- This pin joins a spring balancer's rod to a robot's lower arm.
- Datum: the outer face of the arm's lug, 95 mm across; depths run inward.
- The lug has a reamed 40 mm bore. A slot crosses it from 73 to 127 mm deep, and the bore opens out to 42 mm beyond 144 mm.
- In the slot sits the rod's eye, centred 100 mm deep. Its inner ring has a 40 mm bore and is 28 mm wide, with a 12 mm spacer on each side.
- Four M8 threads lie in the lug's face on a 70 mm circle, the first at 45°.
- Load: a pull of 11 to 26 kN that never reverses, every cycle for years.
- The pin must not turn or creep out, and must come out from the outer side.
- 3,000 a year.

With the load on a 28 mm ring and the supports taken 10 mm inside each cheek, 74 mm apart, bending is 26 kN × (74 - 14) / 4 = 390 N m. On a 40 mm pin that is 62 MPa, low enough for endless cycles in tempered 42CrMo4. The bar is bought tempered, so nothing distorts after turning.

The shank is 39.98 mm, which slides into the reamed bore by hand. It is 144 mm long and so fills the far cheek's 17 mm, where half the load presses with 13 kN / (40 × 17) = 19 MPa.

A cap 90 mm across and 8 mm thick is turned in one piece with the shank. Four screws through 9 mm holes hold it to the lug, so the pin can neither turn nor creep, and it draws out from the outer side. The balancer never pulls with less than 11 kN, though. Before the screws are loosened, the arm must be braced upright, where the pull is least, and a fixture must hold the rod against it; otherwise the rod snaps back as the pin comes free. The pin is blackened.

The model, in CadQuery:

```python
"""Rod pin. z = 0 is the cap's outer face; the lug's face is at z = 8, and depths run from there along +z."""

import cadquery as cq

CLEARANCE = 9  # ISO 273, M8
LEAD_IN = 0.5
PRESS = 0.02

PIN_D = 40
CAP_D, CAP_T, CAP_SCREWS_D = 90, 8, 70
ROD_PIN_L = 144

cap = (
    cq.Workplane("XY")
    .circle(CAP_D / 2)
    .extrude(CAP_T)
    .edges("%CIRCLE")
    .chamfer(LEAD_IN)
    .faces("<Z")
    .workplane(origin=(0, 0, 0))
    .polarArray(CAP_SCREWS_D / 2, 45, 360, 4)
    .hole(CLEARANCE)
)

pin = (
    cq.Workplane("XY", origin=(0, 0, CAP_T))
    .circle((PIN_D - PRESS) / 2)
    .extrude(ROD_PIN_L)
    .faces(">Z")
    .edges()
    .chamfer(LEAD_IN)
)

result = cap.union(pin)
```
